Carries a robotic thumb and its servo on a swinging bracket.
- Bracket: upright face 16 mm from the swing axis, with M2 clearance holes 3.5 and 13.5 to one side, in rows at heights 0 and 8.
- Thumb hinge: 57 out, height 60. The thumb leans out 32° and is turned 129° about its own length.
- From that hinge (x along it, z up the thumb): servo shaft along x at y −2, z −33; ears bear at x −7.05, holes 28 apart. The case, 23 × 12.2, enters lead first; its middle, and that of the holes, is 5.4 below the shaft.
- Thumb mount: 9 wide, back face at y −2, screws at x ±2.2, z −7, base at z −10.
- Cover: M3 at y 0.5, z −18.6, on a face at x 15.8; M2 at x −14.5, z −16.5 and −54, behind a shell wall ending at y −20.2.
- The lead's 8 × 2.6 plug leaves downward.
- Loads: 200 g, 78 mm beyond the bracket; 70 N between servo and hinge at stall. 200 a year.

The thumb's seats lean and twist away from the bracket's face, so a printed part beats anything cut or folded. Powder-printed nylon needs no supports under the leaning floor.

A wedge rises from the bracket face to a sloping floor 2.5 mm thick. It is hollow, with 2 mm side walls. The bracket's screws find brass spacer nuts, pushed in from the sides behind 2 mm of nylon; the slots stop them turning.

On the floor stands a 4 mm wall for the servo. Its window is 4 mm wider than the case needs and notched, so the servo can be held aside while the root of its lead passes. A 1.8 mm back wall ties servo wall, floor and top together, since the rod's 70 N acts between servo and hinge. The top carries a lug for the thumb mount.

Bosses take the cover's screws, and a 10 × 5 mm slot through the wedge passes the plug.

The model, in FreeCAD:

```python
"""Thumb carrier.

The origin is the thumb's hinge, with x along it and z up the thumb.
Heights about the swing axis are 83.5 more than the brief's, which count from the bracket's lower screws.
"""

import math

import FreeCAD as App
import Part
from FreeCAD import Vector

GAP = 0.25  # end play of a spacer nut in its slot
SEAT_PLAY = 0.3  # round a servo
LEAD_IN, SMALL_LEAD_IN = 0.4, 0.3
CLEAR = {2: 2.3, 3: 3.4}  # clearance holes by thread
SPACER_NUT = (4, 5)  # brass hexagon spacer M2: across flats, long
NUT_PLAY = 0.1  # across the flats of a nut's pocket
PILOT = 1.6  # for 2 mm thread-forming screws
INSERT, INSERT_LENGTH, SCREW_ROOM = {2: 3, 3: 4}, 4, 6.5  # heat-set inserts: outside diameter by thread; depth of the hole through them
SERVO_LENGTH = 23
SERVO_WIDTH = 12.2
SERVO_MIDDLE = (SERVO_LENGTH - SERVO_WIDTH) / 2
EAR_Z = 18.5
EAR_PITCH = 28
EAR_HOLES = [SERVO_MIDDLE - EAR_PITCH / 2, SERVO_MIDDLE + EAR_PITCH / 2]
HORN_FACE = 33.8
LEAD_EXIT = (-SERVO_WIDTH / 2, 0, 3.2)
SERVO_SHIFT, LEAD_NOTCH = 4, (2, 3.8)  # a servo enters a closed window this far aside, where a notch (deep, wide) passes its lead
FINGER_WIDTH = 16.5
MOUNT_WIDTH = 9
MOUNT_HEIGHT = 10
MOUNT_RADIUS = 4.5
MOUNT_SCREWS, MOUNT_SCREW_Z = (-2.2, 2.2), -7
MOUNT_LUG = (-7.7, -2)  # from and to, in y
COVER = 1.2
RIB = 4
DECK_WALL = 2
DECK_WEB = 1.5
POST = 7
BRACKET_Z = (76, 99)
BRACKET_WEB = 16
BRACKET_SIDES = (-18, 1)
WEB_SCREWS = [(t, z) for t in (-13.5, -3.5) for z in (83.5, 91.5)]
WEB_WALL, COVER_NUT_WALL = 2, 1.5  # nylon before the bracket's nuts, and before the cover's
THUMB_ROOT, THUMB_LEAN, THUMB_TWIST = (57, 0, 143.5), 32, 129
THUMB_SHAFT = (-2, -33)  # y and z from the root: the crank turns 122 degrees, and stays 27 short of dead centre
HOUSING_RADIAL, HOUSING_ACROSS, HOUSING_CORNER = (-11.5, 30), (-26.5, 4), 10
HOUSING_FLOOR, HOUSING_WALL, HOUSING_BACK = (-57.5, -55), 1.6, 7
WEDGE_Z, WEDGE_TOP, WEDGE_HOLLOW = 78.5, 110, (26, -16, -1)  # the hollow starts at this radius, between these sides
CARRIER_TOP, CARRIER_SPINE = ((-5, 7), -6), 1.8  # x and the front of the thumb mount's seat; the back wall
THUMB_COVER_X = 17
THUMB_COVER_Y = -23
NARROW_SCREW, WIDE_SCREWS = (0.5, -18.6), [(-14.5, -16.5), (-14.5, -54)]
THUMB_LEAD_WAY, THUMB_LEAD_SLOT = (31.5, -13.5), (10, 5)  # through the wedge, wide enough for the plug
X, Y, Z = Vector(1, 0, 0), Vector(0, 1, 0), Vector(0, 0, 1)

THUMB_IN_SWING = App.Placement(Vector(*THUMB_ROOT), App.Rotation(Y, THUMB_LEAN) * App.Rotation(Z, THUMB_TWIST))
SWING_IN_THUMB = THUMB_IN_SWING.inverse()


def block(x, y, z):
    """A box between three pairs of limits."""
    return Part.makeBox(x[1] - x[0], y[1] - y[0], z[1] - z[0], Vector(x[0], y[0], z[0]))


def about(middle, size):
    return (middle - size / 2, middle + size / 2)


def bore(mouth, way, diameter, depth, lead_in=0.0):
    """A flat-bottomed hole from its mouth inward."""
    hole = Part.makeCylinder(diameter / 2, depth - lead_in, mouth + way * lead_in, way)
    if lead_in:
        hole = hole.fuse(Part.makeCone(diameter / 2 + lead_in, diameter / 2, lead_in, mouth, way))
    return hole


def insert_seat(mouth, way, thread, depth):
    """The seat of a heat-set insert, with room behind it for the screw's tip."""
    return [bore(mouth, way, INSERT[thread], INSERT_LENGTH, LEAD_IN), bore(mouth, way, CLEAR[thread], depth)]


def funnel(middle, width, height):
    """The lead-in of a rectangular opening, which narrows along -x to this size in y and z."""
    wires = []
    for depth, margin in ((0, SMALL_LEAD_IN), (SMALL_LEAD_IN, 0)):
        y, z = width / 2 + margin, height / 2 + margin
        corners = [middle + Vector(-depth, a, b) for a, b in ((-y, -z), (y, -z), (y, z), (-y, z))]
        wires.append(Part.makePolygon(corners + corners[:1]))
    return Part.makeLoft(wires, True, True)


def spacer_slot(seat, reach):
    """The slot for a spacer nut that stands on that place and is pushed in against its x axis, with a lead-in at its mouth."""
    across, length = SPACER_NUT[0] + NUT_PLAY, SPACER_NUT[1] + GAP
    half = across / 2
    corner = half / math.cos(math.radians(30))
    points = [(reach, -half), (reach, half), (-corner / 2, half), (-corner, 0), (-corner / 2, -half), (reach, -half)]
    slot = Part.Face(Part.makePolygon([Vector(x, y, 0) for x, y in points])).extrude(Z * length)
    slot = slot.fuse(funnel(Vector(reach, 0, length / 2), across, length))
    return slot.transformed(seat.toMatrix())


def servo_seat(face):
    """The window for the servo's case and the pilot holes for its ears, which bear at that x.
    The lead must pass the window, so it is wider toward -y, and notched there beside the pilot hole."""
    shaft_y, shaft_z = THUMB_SHAFT
    y, z = shaft_y - SERVO_SHIFT / 2, shaft_z - SERVO_MIDDLE
    width, length = SERVO_WIDTH + 2 * SEAT_PLAY + SERVO_SHIFT, SERVO_LENGTH + 2 * SEAT_PLAY
    wall = (face - RIB, face)
    tools = [
        block(wall, about(y, width), about(z, length)),
        block(wall, about(shaft_y - SERVO_SHIFT, LEAD_NOTCH[1]), about(shaft_z - LEAD_EXIT[0] + SEAT_PLAY, 2 * LEAD_NOTCH[0])),
        funnel(Vector(face, y, z), width, length),
    ]
    for x in EAR_HOLES:
        tools.append(bore(Vector(face, shaft_y, shaft_z - x), -X, PILOT, RIB, SMALL_LEAD_IN))
    return tools


def mount_lug():
    """The lug that the thumb mount is screwed to."""
    lug = block(about(0, MOUNT_WIDTH), MOUNT_LUG, (-MOUNT_HEIGHT - DECK_WEB, -MOUNT_RADIUS + 0.2))
    return lug.cut([bore(Vector(x, MOUNT_LUG[1], MOUNT_SCREW_Z), -Y, PILOT, MOUNT_WIDTH, SMALL_LEAD_IN) for x in MOUNT_SCREWS])


def housing(span, inset=0):
    """The thumb's housing between two heights: a rounded box, square to the swing arm, with one corner cut off by the cover."""
    (near, far), (round_side, open_side) = HOUSING_RADIAL, HOUSING_ACROSS
    box = block((near + inset, far - inset), (round_side + inset, open_side + inset), span)
    corners = [e for e in box.Edges if e.BoundBox.ZLength > 1 and e.CenterOfMass.y < round_side + inset + 0.1]
    box = box.makeFillet(HOUSING_CORNER - inset, corners)
    box.rotate(Vector(), Z, -THUMB_TWIST)
    front = THUMB_COVER_Y + COVER + inset
    return box.common(block((-50, 50), (front, front + 100), span))


HOUSING_LID = -MOUNT_HEIGHT - HOUSING_WALL  # underside of the shell's top
WIDE_SEAT = THUMB_COVER_Y + COVER + HOUSING_WALL  # y of the bosses behind the cover's wide flange
COVER_NUT = App.Placement(Vector(WIDE_SCREWS[0][0], WIDE_SEAT + COVER_NUT_WALL, WIDE_SCREWS[0][1]), App.Rotation(Z, X, Y))

ear_face, narrow_seat = FINGER_WIDTH / 2 - HORN_FACE + EAR_Z, THUMB_COVER_X - COVER
(top_x, top_y), (start, *sides) = CARRIER_TOP, WEDGE_HOLLOW
swing, outer = SWING_IN_THUMB.toMatrix(), THUMB_ROOT[0]

# Wedge and floor
corners = [(BRACKET_WEB, WEDGE_Z), (outer, WEDGE_Z), (outer, WEDGE_TOP), (start, WEDGE_TOP), (BRACKET_WEB, BRACKET_Z[1] - DECK_WALL)]
profile = Part.makePolygon([Vector(x, BRACKET_SIDES[0], z) for x, z in corners + corners[:1]])
wedge = Part.Face(profile).extrude(Y * (BRACKET_SIDES[1] - BRACKET_SIDES[0])).transformed(swing)
floor = block((-50, 50), (-50, 50), HOUSING_FLOOR)
carrier = wedge.fuse(floor).common(housing((-WEDGE_TOP, HOUSING_FLOOR[1])))
hollow = block((start, outer), sides, (WEDGE_Z + DECK_WALL, WEDGE_TOP)).transformed(swing)  # the wedge is hollow
carrier = carrier.cut(hollow.common(housing((-WEDGE_TOP, HOUSING_FLOOR[1]), HOUSING_WALL + 1)))
lead_way = block(about(THUMB_LEAD_WAY[0], THUMB_LEAD_SLOT[0]), about(THUMB_LEAD_WAY[1], THUMB_LEAD_SLOT[1]), (WEDGE_Z, BRACKET_Z[1]))
lead_way = lead_way.makeFillet(1.5, [e for e in lead_way.Edges if e.BoundBox.ZLength > 1])
carrier = carrier.cut(lead_way.transformed(swing))

# Servo wall, back wall and top
carrier = carrier.multiFuse([
    block((ear_face - RIB, ear_face), (WIDE_SEAT, HOUSING_BACK), (HOUSING_FLOOR[1], HOUSING_LID)),
    block((ear_face, top_x[1]), (HOUSING_BACK - CARRIER_SPINE, HOUSING_BACK), (HOUSING_FLOOR[1], HOUSING_LID)),
    block((ear_face, top_x[1]), (top_y - DECK_WALL, HOUSING_BACK), (HOUSING_LID - DECK_WALL, HOUSING_LID)),
    block(top_x, (top_y, HOUSING_BACK), (HOUSING_LID, -MOUNT_HEIGHT)),
    mount_lug(),
]).removeSplitter()
carrier = carrier.cut(servo_seat(ear_face))

# Bosses for the cover
y, z = NARROW_SCREW
bosses = [
    block((top_x[1], narrow_seat), about(y, POST), about(z, POST)),
    block(about(top_x[1] - 1.5, POST), about(y, POST), (z - 1, HOUSING_LID)),
]
upper, lower = [Vector(x, WIDE_SEAT, z) for x, z in WIDE_SCREWS]
for seat, top in ((upper, HOUSING_LID), (lower, lower.z + POST / 2)):
    bosses.append(block((seat.x - POST / 2, ear_face - RIB), (seat.y, seat.y + POST + 1), (seat.z - POST / 2, top)))
carrier = carrier.multiFuse(bosses).removeSplitter()
carrier = carrier.cut(insert_seat(Vector(narrow_seat, y, z), -X, 3, SCREW_ROOM))
carrier = carrier.cut(bore(lower, -Y, POST - 2, HOUSING_WALL))
carrier = carrier.cut(insert_seat(lower, Y, 2, SCREW_ROOM))
carrier = carrier.cut(bore(upper, Y, CLEAR[2], COVER_NUT_WALL))
carrier = carrier.cut(spacer_slot(COVER_NUT, HOUSING_LID - upper.z))

# The bracket's screws find hexagon nuts that are pushed in from the sides
for t, z in WEB_SCREWS:
    way = Y if t > sum(BRACKET_SIDES) / 2 else -Y  # out of the nearer side of the wedge
    web_nut = App.Placement(Vector(BRACKET_WEB + WEB_WALL, t, z), App.Rotation(way, X.cross(way), X))
    slot = spacer_slot(web_nut, min(abs(side - t) for side in BRACKET_SIDES))
    carrier = carrier.cut(slot.transformed(swing))
    carrier = carrier.cut(bore(Vector(BRACKET_WEB, t, z), X, CLEAR[2], WEB_WALL).transformed(swing))

result = carrier.removeSplitter()
Part.show(result)
```
